Each bandsaw has two of these, one above the table and one upside down below it, so we need 1,000 a year. The head holds the rollers that steady the band.

Datum: the band's plane, the level of the side rollers' axes, and the front face of the post that carries the head. The post is 30 mm wide, central on the band, and 25 mm deep. Its end is 54 mm above the rollers, with two M6 threads, 4 mm left and 7 and 19 mm back. The lower head has no post: it stands on a 16 mm bracket plate, which has the same threads in the same places from the head.

Three 12 mm pins point forward, and each must slide and be clamped by hand:
- two for the side rollers, 16.5 mm either side and 1.5 mm down; they also turn, and reach from 63 mm in front, where the rollers sit, to 23 mm back, with a shoulder 30 mm in front
- one for the thrust roller, 14 mm right and 38 mm up.

Nothing may hang lower than the 32 mm side rollers. Feeding pushes the thrust pin back with up to 150 N.

The three bores must be parallel, or the rollers would run across the band. So the head is milled from one block of S235 with all three bored in it, then blackened.

The lower part is 60 mm wide and 56 mm deep, to guide the overhung roller pins over a good length. It ends 15.5 mm below the rollers' axes, just inside their radius. Above it the block narrows to a neck that meets the post.

Each pin has an M6 thumb screw from the side. To hold 150 N at a friction of 0.15 on two faces, the thrust pin's screw needs 500 N, which fingers can give.

Two M6 x 60 screws go up from below into the post. Their heads sink into 10.5 mm counterbores, clear of the work. These leave only 1.25 mm to the left roller's bore, the thinnest place in the part.

The model, in build123d:

```python
"""Guide head, drawn as the one above the table.
x = 0 is the band's plane and z = 0 the level of the rollers' axes; +y points back, and the post's front face is y = 113."""

from math import acos, sin, tan
from build123d import *

BLADE_T = 0.8
POST_HALF, POST_Y, POST_Z = 15, (113, 138), (54, 676)
ROLLER = (12, 32, 10)
ROLLER_GAP = 0.1
ECCENTRIC = 1.5
ROLLER_X = (ROLLER[1] + BLADE_T) / 2 + ROLLER_GAP
GUIDE_Y, GUIDE_PIN_D, GUIDE_HALF, GUIDE_WING_Y = (90, 146), 12, 30, (108, 130)
GUIDE_SCREWS, GUIDE_SCREW_SEAT = [(-4, 120), (-4, 132)], POST_Z[0] - 50
THRUST_BAR = (14, 38)
ADD = Mode.ADD
CUT = Mode.SUBTRACT
RIGHT = (1, 0, 0)
BACK = (0, 1, 0)
UP = (0, 0, 1)
ALONG = {"x": RIGHT, "y": BACK, "z": UP}
CLEAR = {3: 3.4, 4: 4.5, 5: 5.5, 6: 6.6, 8: 9, 10: 11, 12: 13.5}


def oblong(u, v, r=0):
    return [(u[0], v[0], r), (u[1], v[0], r), (u[1], v[1], r), (u[0], v[1], r)]


def about(half, middle=0):
    return middle - half, middle + half


def across(axis, at):
    return {"x": Plane.YZ.offset(at), "y": Plane.XZ.offset(-at), "z": Plane.XY.offset(at)}[axis]


def outline(points):
    """A face through corners (u, v), rounded corners (u, v, radius) and middles of arcs (u, v, "arc")."""
    path = []
    for before, point, after in zip([points[-1], *points], points, [*points[1:], points[0]]):
        p, r = Vector(point[:2]), point[2] if len(point) > 2 else 0
        if r == "arc" or not r:
            path.append((p, bool(r)))
            continue
        a, b = (Vector(before[:2]) - p).normalized(), (Vector(after[:2]) - p).normalized()
        half = acos(a.dot(b)) / 2
        path += [(p + a * (r / tan(half)), False), (p + (a + b).normalized() * (r / sin(half) - r), True), (p + b * (r / tan(half)), False)]
    edges = []
    for (p, middle), (q, arc), (s, _) in zip(path, path[1:] + path[:1], path[2:] + path[:2]):
        if arc:
            edges.append(Edge.make_three_point_arc(p, q, s))
        elif not middle and (q - p).length > 1e-6:
            edges.append(Edge.make_line(p, q))
    face = Face(Wire(edges))
    return face if face.normal_at().Z > 0 else -face


def prism(axis, points, span, mode=ADD):
    """Sketches an outline, or a list of them, and extrudes it over span."""
    with BuildSketch(across(axis, min(span))) as sketch:
        add([outline(p) for p in (points if isinstance(points[0], list) else [points])])
    extrude(sketch.sketch, amount=abs(span[1] - span[0]), dir=ALONG[axis], mode=mode)


def boss(axis, places, d, span, mode=ADD):
    with BuildSketch(across(axis, min(span))) as sketch:
        with Locations(*places):
            Circle(d / 2)
    extrude(sketch.sketch, amount=abs(span[1] - span[0]), dir=ALONG[axis], mode=mode)


def drill(axis, places, d, span):
    boss(axis, places, d, span, CUT)


low, top, waist = -14 - ECCENTRIC, POST_Z[0], 13
with BuildPart() as head:
    prism("y", oblong(about(GUIDE_HALF), (low, waist), 5), GUIDE_Y)
    prism("y", [(-24, 0), (25, 0), (25, waist), (18.5, waist + 6.5, "arc"), (25, waist + 13), (28, waist + 13, 2), (28, top, 5), (-POST_HALF, top), (-POST_HALF, waist, 6.5), (-24, waist)], (POST_Y[0], GUIDE_Y[1]))
    drill("y", [(x, -ECCENTRIC) for x in about(ROLLER_X)] + [THRUST_BAR], GUIDE_PIN_D, GUIDE_Y)
    for side in (-1, 1):
        drill("x", [(GUIDE_WING_Y[0], -ECCENTRIC)], 6, (side * ROLLER_X, side * GUIDE_HALF))
    drill("x", [(GUIDE_WING_Y[1], THRUST_BAR[1])], 6, (THRUST_BAR[0], GUIDE_HALF))
    drill("z", GUIDE_SCREWS, CLEAR[6], (low, top))
    drill("z", GUIDE_SCREWS, 10.5, (low, GUIDE_SCREW_SEAT))

result = head.part
```
